Where a flat lead leaves a small plastic housing, it needs a soft guard. The lead is three cores side by side, each 1.4 mm across. The housing's wall is 1.5 mm thick, with a notch 6 mm wide and 4 mm high. The notch is open at the top, and a second housing piece closes it when the two are screwed together.

The guard must stay in the notch, hold the lead so that tugs do not go straight to its solder joints, and spread the bend outside, because the lead flexes whenever the robot's joint moves. It is threaded on by hand before the lead is soldered. Indoor use, no sealing against water. We need 30,000 a year.

The closing housing can do the clamping, so the part needs only a soft body that is slightly too big. I mould it in TPE. The neck is 6.5 × 4.5 mm, 0.25 mm oversize on each side of the notch. Closing the housing squeezes it onto the lead, and friction takes light tugs.

Flanges of 7.5 × 5 mm stand on both sides of the 1.5 mm wall, 1.3 mm thick outside and 0.8 mm inside, so it cannot be pulled or pushed through. Outside, a boot 3.6 mm long tapers from 6.2 × 3.3 to 5.5 × 2.7 mm. It gets softer toward its end and keeps the lead from bending sharply at the wall.

The slot is 4.2 × 1.4 mm, the lead's own size, so threading by hand stays easy. It runs across the mould's opening direction, which costs one slide.

The part in CadQuery (millimetres):

```python
"""Grommet. x = 0 is the front of the case; the lead runs along X."""

import cadquery as cq

LOW_SEAM = 11
WALL = 1.5
GROMMET_Z = 9
FLANGE_SIZE, FLANGE_T, INNER_FLANGE_T = (7.5, 5), 1.3, 0.8
NECK_SIZE = (6, 2 * (LOW_SEAM - GROMMET_Z))  # as squeezed in the case
NECK_SQUEEZE = 0.25  # each side, a fifth of the rubber round the lead: it grips the lead
BOOT_ROOT, BOOT_TIP, BOOT_LENGTH = (6.2, 3.3), (5.5, 2.7), 3.6
CORE_D = 1.4

grommet = (
    cq.Workplane("YZ")
    .rect(*[side + 2 * NECK_SQUEEZE for side in NECK_SIZE])
    .extrude(WALL)
)

for x, thick in ((0, -FLANGE_T), (WALL, INNER_FLANGE_T)):
    flange = (
        cq.Workplane("YZ", origin=(x, 0, 0))
        .rect(*FLANGE_SIZE)
        .extrude(thick)
        .edges("|X")
        .fillet(0.3)
    )
    grommet = grommet.union(flange)

root, tip = [
    cq.Sketch().rect(*size).vertices().fillet(0.4 * size[1])
    for size in (BOOT_ROOT, BOOT_TIP)
]
boot = (
    cq.Workplane("YZ", origin=(-FLANGE_T, 0, 0))
    .placeSketch(root, tip.moved(cq.Location(cq.Vector(0, 0, -BOOT_LENGTH))))
    .loft(ruled=True)
)

core = (
    cq.Workplane("YZ")
    .slot2D(3 * CORE_D, CORE_D)
    .extrude(FLANGE_T + BOOT_LENGTH, both=True)
)

result = grommet.union(boot).cut(core)
```
